Inside a cart's box-shaped side beam, a sensor's 5 mm lead must pass a turning wheel without touching it; this part keeps them apart. The beam is 184 mm wide inside, and its top plate's underside is 382 mm above the floor. Measured along the beam from the axle, which is 220 mm above the floor, the wheel's flange reaches 152.5 mm and the end cover stands at 182 mm. The sensor is upright on the beam's centreline at 157 mm, 18 mm thick with 24 mm nuts, its top 125 mm above the floor; its bracket hangs from this part and has its top at 107 mm. The lead enters through the inner web at 135 mm, 330 mm up, and needs holding on its way down. Forty a year.

Only 29.5 mm lies between flange and cover, and the lead in its clips needs about 10 of it. A flat wall across the beam takes the least: 4 mm S235, set 5.5 mm from the flange, leaves 20 mm behind it.

It fills the beam's 184 mm width, so it can be welded to both webs, and stands 275 mm high, from the sensor's bracket, which is welded under it, to the top plate. The sensor stands in the wall's own plane, hence a notch 40 mm wide and 68 mm high at the bottom. It clears the nuts and lets the lead turn in from above. The lead arrives on the wheel's side, so the top corner at the inner web is cut away, 50 × 70 mm, where the round flange has curved well back from the wall.

Two M5 threads, 93 and 173 mm up and 11 mm off the centre, take clips that hold the lead to the sheltered face. Laser cutting gives the outline; the threads are drilled and tapped.

CAD program (CadQuery, mm):

```python
"""Wheel shield. Notched over the sensor, and at the top corner where the lead comes in.

Drawn lying flat: x runs from the beam's centreline toward the inner web, and y up the wall from its foot, 107 above the floor.
"""

import cadquery as cq

BEAM_W, BEAM_H, BEAM_Z = 200, 300, 90
BEAM_T = 8  # plate of the side beams
BEAM_TOP = BEAM_Z + BEAM_H
ROOM_W = BEAM_W - 2 * BEAM_T
SENSOR_Z = 104
SENSOR_TAB = (37, 40, 3)
SHIELD_T = 4
SHIELD_NOTCH = 68
SHIELD_PASS = (50, 70)
SHIELD_CLIPS = (200, 280)


def clip_reach(d):
    """From the axis of a clipped cable, d thick, to the clip's screw."""
    return d / 2 + 8.5


SHIELD_Z = SENSOR_Z + SENSOR_TAB[2]
SHIELD_TAPS = [(clip_reach(5), z - SHIELD_Z) for z in SHIELD_CLIPS]

height = BEAM_TOP - BEAM_T - SHIELD_Z
notch = (
    cq.Workplane("XY")
    .box(SENSOR_TAB[1], 2 * SHIELD_NOTCH, 3 * SHIELD_T)
    .edges("|Z")
    .fillet(10)
)
lead_pass = (
    cq.Workplane("XY")
    .box(2 * SHIELD_PASS[0], 2 * SHIELD_PASS[1], 3 * SHIELD_T)
    .edges("|Z")
    .fillet(10)
    .translate((ROOM_W / 2, height, 0))
)
shield = (
    cq.Workplane("XY")
    .box(ROOM_W, height, SHIELD_T, centered=(True, False, False))
    .cut(notch)
    .cut(lead_pass)
    .faces(">Z")
    .workplane(origin=(0, 0, 0))
    .pushPoints(SHIELD_TAPS)
    .hole(5)
)

result = shield
```
